A servo motor's encoder needs a splash-tight hood that also carries the signal lead's cable cap, 10,000 times a year. From its seat on the rear bracket (z = 0, Y up, angles from X) the hood fits over a 66.88 mm pilot 2.5 mm high, presses on an O-ring that lies in a groove in the bracket, 72.8 mm inside and up to 76 mm outside, is held by M3 screws on an 83 mm circle at 58° and every 90°, clears M4 screw tips that stand out 1.5 mm at 32° on that circle, and takes a 2 mm clocking pin at radius 40.3, 69°. Inside is a 48 mm encoder from z = 10.3 to 39.3. Its two posts and feet, with the feet's screw heads up to z = 12.7, reach as far as 32.1 mm from the axis, and its socket at the top reaches 30.8 mm. Its 11.8 x 4.6 mm plug enters from above at z = 35.9 with the encoder turned up to 4.5° either way; on top, the cap needs a flat 24 x 27 mm seat from z = 19 with two M2.5 screws 20.6 mm apart at 29.3, and a lead may pull on it with 100 N.

A closed cup with a flange and a boss comes out of one die in A380, and the metal gives the cap's screws a thread. The length is 43 mm, which leaves 1.2 mm between the encoder and the inside of the end wall.

The cup's wall is a little over 2.5 mm. Inside, it drafts at 1.5° and outside at 0.8°, so it thickens toward the closed end. A boss up to 29 mm wide rises from the cup to carry the cap. Its top slopes with the draft, so I mill it flat at 39.15 mm above the axis for the gasket.

The plug's window is 20 x 6 mm. At 4.5° the plug's edge moves to about 9 mm off centre, still inside the window's 10. Pockets 2.5 mm deep in the seat clear the M4 tips. Only the mouth is bored, to 67 mm, because it alone centres the cover.

The model, in build123d:

```python
"""Encoder cover."""

from math import cos, dist, radians, sin, tan
from build123d import *

frame = 80
body_length = 132
flange_t = 9.5
housing_length = 73
bracket_t = 6.5
housing_x = flange_t
bracket_x = housing_x + housing_length
cover_x = bracket_x + bracket_t
cover_length = body_length - cover_x
channel_r = 5
edge_r = 1.2
rear_channel_at = 26.5
screw_circle = 83
body_screw_angle = 32  # body screws and cover screws form two opposite pinwheels
cover_screw_angle = 90 - body_screw_angle
stock = 0.6  # machining stock on the die castings
draft = 1.5
core_draft = 3
lead_in = 0.5
SCREWS = {2.5: (4.5, 2.5, 2, 0.45, 2.9), 3: (5.5, 3, 2.5, 0.5, 3.4), 4: (7, 4, 3, 0.7, 4.5)}
small_screw = 3
cap_screw = 2.5
clock_r = 40.3
clock_angle = 69
clock_hole = (2.3, 3.5)
cover_pilot_d, cover_pilot_h = 67, 2.5
cover_plate_t = 5
cup_r, cup_edge_r, cup_root_r = 35.6, 2, 1.5
boss_w, boss_edge_r = 29, 1
cover_draft = 0.8
cover_end_t = 2.5
duct_w, duct_r = 16, 35.8  # hollow under the boss, which thins the metal at the plug's window
cap_seat = 39.15  # milled seat of the cable cap, above the axis
tip_pocket_d, tip_pocket_depth = 5, 2.5  # room for the body screws' tips
cap_tap = 4.4
cap_length = 24
encoder_cap_x = body_length - cap_length
cap_screw_at = 10.3
cap_screw_pitch = 20.6
window_at, window_size, window_r, window_edge = 16.9, (20, 6), 2.2, 0.3  # way for the plug under the cap, at any turn of the encoder
lead_x = encoder_cap_x + window_at


def polar(r, angle):
    return r * cos(radians(angle)), r * sin(radians(angle))


def lean(height, angle=core_draft):
    """How far a drafted wall moves over its height."""
    return height * tan(radians(angle))


def section(points, plane=Plane.XZ):
    """A closed profile from (u, v) points; a third number rounds that corner."""
    with BuildSketch() as profile:
        Polygon(*[p[:2] for p in points], align=None)
        for r in sorted({p[2] for p in points if len(p) == 3}):
            fillet([v for v in profile.vertices() if any(p[2:] == (r,) and dist(p[:2], (v.X, v.Y)) < 0.001 for p in points)], r)
    return plane * profile.sketch


def channelled_square(at, z=0):
    """The body's outline: the square less its four corner channels."""
    with BuildSketch() as outline:
        Rectangle(frame, frame)
        with GridLocations(frame, frame, 2, 2):
            RectangleRounded(frame - 2 * at, frame - 2 * at, channel_r, mode=Mode.SUBTRACT)
        fillet([v for v in outline.vertices() if max(abs(v.X), abs(v.Y)) > frame / 2 - 0.01], edge_r)
    return Plane.XY.offset(z) * outline.sketch


def blind_hole(d, depth, pitch):
    """A tapped hole down from z = 0: the thread at its major diameter, then the tap drill and its point."""
    core, drilled = (d - pitch) / 2, depth + 2 * pitch
    with BuildPart() as hole:
        revolve(section([(0, 0), (d / 2, 0), (d / 2, -depth), (core, -depth), (core, -drilled), (0, -drilled - core * tan(radians(20)))]), Axis.Z)
    return hole.part


def drilled_hole(d, depth):
    """A plain hole down from z = 0, with the drill's point."""
    with BuildPart() as hole:
        revolve(section([(0, 0), (d / 2, 0), (d / 2, -depth), (0, -depth - lean(d / 2, 20))]), Axis.Z)
    return hole.part


def plug_window(depth):
    """The window under a cap, down from z = 0, with its lead-in."""
    with BuildPart() as window:
        with BuildSketch():
            RectangleRounded(*window_size, window_r)
        extrude(amount=-depth)
        with BuildSketch():
            RectangleRounded(*(size + 2 * window_edge for size in window_size), window_r + window_edge)
        extrude(amount=-window_edge, taper=45)
    return window.part


def above(x, height):
    """The plane on top of the body at that distance along the piece's Z; its normal is up."""
    return Plane((0, height, x), x_dir=(1, 0, 0), z_dir=(0, 1, 0))


def bored_out(face, z):
    """What a boring bar that enters from the plane at z takes away."""
    return section([(0, z), (face[0][0], z), *face, (0, face[-1][1])])


cover_window_depth = 9


def cover_casting():
    mouth_r, ceiling, tall = cover_pilot_d / 2 - 0.4, cover_length - cover_end_t, frame / 2 + 8
    with BuildPart() as skin:
        # Cup and boss stand on an oversize plate, which is then trimmed to the body's outline
        with BuildSketch(Plane.XY.offset(cover_plate_t)) as cup:
            Circle(cup_r)
            Rectangle(boss_w, tall, align=(Align.CENTER, Align.MIN))
            fillet(cup.vertices().filter_by_position(Axis.Y, cup_r / 2, cup_r), boss_edge_r)
        extrude(amount=cover_length - cover_plate_t, taper=cover_draft)
        fillet(skin.edges().group_by(Axis.Z)[-1].sort_by(Axis.Y)[:-1], cup_edge_r)
        with Locations((0, 0, -stock)):
            Box(3 * tall, 3 * tall, cover_plate_t + stock, align=(Align.CENTER, Align.CENTER, Align.MIN))
        root = skin.faces().filter_by(Plane.XY).sort_by(Axis.Z)[1].inner_wires()[0]
        fillet(root.edges().sort_by(Axis.Y)[:-1], cup_root_r)
        extrude(channelled_square(rear_channel_at, -stock), amount=cover_length + 2, taper=cover_draft, mode=Mode.INTERSECT)
        top = skin.faces().filter_by(GeomType.PLANE).sort_by(Axis.Y)[-1]
        fillet(top.edges().sort_by(Axis.Z)[-1], boss_edge_r)
    with BuildPart() as room:
        with BuildSketch(Plane.XY.offset(-stock)) as mouth:
            Circle(duct_r)
            Rectangle(duct_w, frame, align=(Align.CENTER, Align.MIN), mode=Mode.INTERSECT)
            Circle(mouth_r)
            fillet([v for v in mouth.vertices() if v.Y > mouth_r], 2.2)
        extrude(amount=ceiling + stock, taper=draft)
        fillet(room.faces().sort_by(Axis.Z)[-1].edges(), 1)
    with BuildPart() as casting:
        add(skin.part)
        add(room.part, mode=Mode.SUBTRACT)
        with BuildSketch(Plane.XY.offset(-stock)):
            with PolarLocations(screw_circle / 2, 4, body_screw_angle):
                Circle(tip_pocket_d / 2 + 0.2)
        extrude(amount=tip_pocket_depth + stock, taper=5, mode=Mode.SUBTRACT)
    return casting.part


cover_mouth = [(cover_pilot_d / 2 + lead_in, 0), (cover_pilot_d / 2, lead_in), (cover_pilot_d / 2, cover_pilot_h + 1.5), (cover_pilot_d / 2 - 1, cover_pilot_h + 2.5)]
seat_start = encoder_cap_x - cover_x - 0.2

with BuildPart() as cover:
    add(cover_casting())
    split(bisect_by=Plane.XY, keep=Keep.TOP)
    revolve(bored_out(cover_mouth, -1), Axis.Z, mode=Mode.SUBTRACT)
    with PolarLocations(screw_circle / 2, 4, cover_screw_angle):
        Hole(SCREWS[small_screw][4] / 2)
    with Locations((0, cap_seat, seat_start)):
        Box(boss_w + 2, 2, cap_length + 2, align=(Align.CENTER, Align.MIN, Align.MIN), mode=Mode.SUBTRACT)
    with Locations(above(lead_x - cover_x, cap_seat)):
        add(plug_window(cover_window_depth), mode=Mode.SUBTRACT)
    with Locations(Location((*polar(clock_r, clock_angle), 0), (180, 0, 0))):
        add(drilled_hole(*clock_hole), mode=Mode.SUBTRACT)
    with Locations(above(encoder_cap_x + cap_screw_at - cover_x, cap_seat)), GridLocations(cap_screw_pitch, 0, 2, 1):
        add(blind_hole(cap_screw, cap_tap, SCREWS[cap_screw][3]), mode=Mode.SUBTRACT)

result = cover.part
```
